- This arm carries a load port's door above the link that moves it, and must press a pod's lid home evenly.
- Datum: the link's axis on its end face; z up, y towards the tool. The door plate's back lies in the same plane.
- Link: M6 threads at x ±10, z ±21; 4 mm dowels, tight in the link, at x 0, z ±21; a 20 mm cable bore on the axis.
- Door: M5 threads at x ±28, z 255.5, 303.5 and 328.5. Its lower edge is at z 239.5, its centre at z 403.5.
- Load: 60 N along y at the door's centre; door and lid weigh about 10 kg.
- A 12 mm bundle of cables and hoses runs up the arm's back.
- Room: a 10 mm shaft crosses at z 281.5, its near side at y 17. A circuit board begins at z 355.5, a motor at x -48. A cover leaves 40 of depth below the door.
- The door must come off easily for service. 200 a year.

Stiffness decides this part. The 60 N push acts 403.5 mm above the link and bends the arm with 24.2 N m.

A flat 80 x 16 mm bar has 27,000 mm⁴. Two ribs along its edges, 10 wide and 20 high, raise that to 139,000. Between the link's top and the door's lower edge the door's centre then yields 60 · (373.5³ - 164³) / (3 · 70,000 · 139,000) = 0.10 mm, against 0.5 mm for the flat bar. So I mill a channel from 6061, and the bundle lies between the ribs.

The ribs stop at z 245. Above that the 10 mm shaft crosses, 1 mm behind the 16 mm web, and the door plate already stiffens the arm there. The heads of the screws to link and door are sunk 7 mm.

The dowels are a sliding fit in the arm. With the covers off and the bundle untied and disconnected, four screws release it from the link, and the door comes away with its arm still attached.

The part in CadQuery (millimetres):

```python
"""Door arm. A channel up to the door, stiff enough to press the lid home evenly. It slips onto the link's dowels, so the door comes off by four screws."""

import cadquery as cq

LOAD_Z = 900
DOOR_Z = LOAD_Z + 166.5
PLATE = 10
SLIP = 0.02  # reamed over size, where a piece comes off its dowels
PITCH = {2.5: 0.45, 3: 0.5, 4: 0.7, 5: 0.8, 6: 1, 8: 1.25, 10: 1.5}
CLEARANCE = {2.5: 2.9, 3: 3.4, 4: 4.5, 5: 5.5, 6: 6.6, 8: 9}
CAP_HEAD = {2.5: 4.5, 3: 5.5, 4: 7, 5: 8.5, 6: 10}
DOWEL_D = 4


def both(v):
    return -v, v


def grid(us, vs):
    return [(u, v) for u in us for v in vs]


GUIDE_HEIGHT = 13
TABLE_Z = 610
SLIDE_Z = TABLE_Z + GUIDE_HEIGHT
LINK_H = 60
LINK_BORE = 20
LINK_Z = SLIDE_Z + PLATE + LINK_H / 2
LINK_END_SCREWS, LINK_END_DOWELS = [grid(both(21), xs) for xs in (both(10), [0])]  # (z, x)
ARM_W, ARM_T, ARM_FOOT_Z, ARM_BORE = 80, 16, -35, 7
ARM_CLIPS_Z = (80, 215)
CLIP_SCREW_X = 12
ARM_SCREWS = grid((-148, -100, -75), both(28))  # (z, x) from the door's middle
ARM_COVER_Z = (50, 210)
ARM_TIE_Z = 322


def clear(work, m, bore):
    """Clearance holes for M screws, counterbored so deep."""
    return work.cboreHole(CLEARANCE[m], CAP_HEAD[m] + 1, bore)


def tap(work, m, depth):
    """Blind M threads; the core hole goes two pitches deeper."""
    return work.cboreHole(m - PITCH[m], m, depth, depth + 2 * PITCH[m])


rise, below_keys = DOOR_Z - LINK_Z, 62
rib_w, rib_h, rib_top = 10, 20, 245

ribs = (
    cq.Workplane("XY", origin=(0, ARM_T, ARM_FOOT_Z))
    .pushPoints([(x, 0) for x in both((ARM_W - rib_w) / 2)])
    .box(rib_w, rib_h, rib_top - ARM_FOOT_Z, centered=(True, False, False), combine=False)
)
arm = (
    cq.Workplane("XY", origin=(0, 0, ARM_FOOT_Z))
    .box(ARM_W, ARM_T, rise - below_keys - ARM_FOOT_Z, centered=(True, False, False))
    .union(ribs)
)

# the channel's floor, with points as (z, x)
floor = cq.Workplane("ZX", origin=(0, ARM_T, 0))
arm = (
    arm.copyWorkplane(floor)
    .pushPoints([(0, 0)])
    .cskHole(LINK_BORE, LINK_BORE + 2 * 0.5, 90)
    .pushPoints(LINK_END_DOWELS)
    .hole(DOWEL_D + SLIP)
)
arm = clear(arm.pushPoints(LINK_END_SCREWS), 6, ARM_BORE)
arm = clear(arm.pushPoints([(rise + z, x) for z, x in ARM_SCREWS]), 5, ARM_BORE)
arm = tap(arm.pushPoints(grid(ARM_CLIPS_Z, [CLIP_SCREW_X])), 3, depth=8)
arm = tap(arm.pushPoints([(ARM_TIE_Z, 0)]), 3, depth=5.5)

# cover screws in both sides
right = cq.Workplane("YZ", origin=(ARM_W / 2, 0, 0))
left = cq.Workplane("ZY", origin=(-ARM_W / 2, 0, 0))
arm = tap(arm.copyWorkplane(right).pushPoints(grid([ARM_T / 2], ARM_COVER_Z)), 3, depth=8)
arm = tap(arm.copyWorkplane(left).pushPoints(grid(ARM_COVER_Z, [ARM_T / 2])), 3, depth=8)

result = arm
```
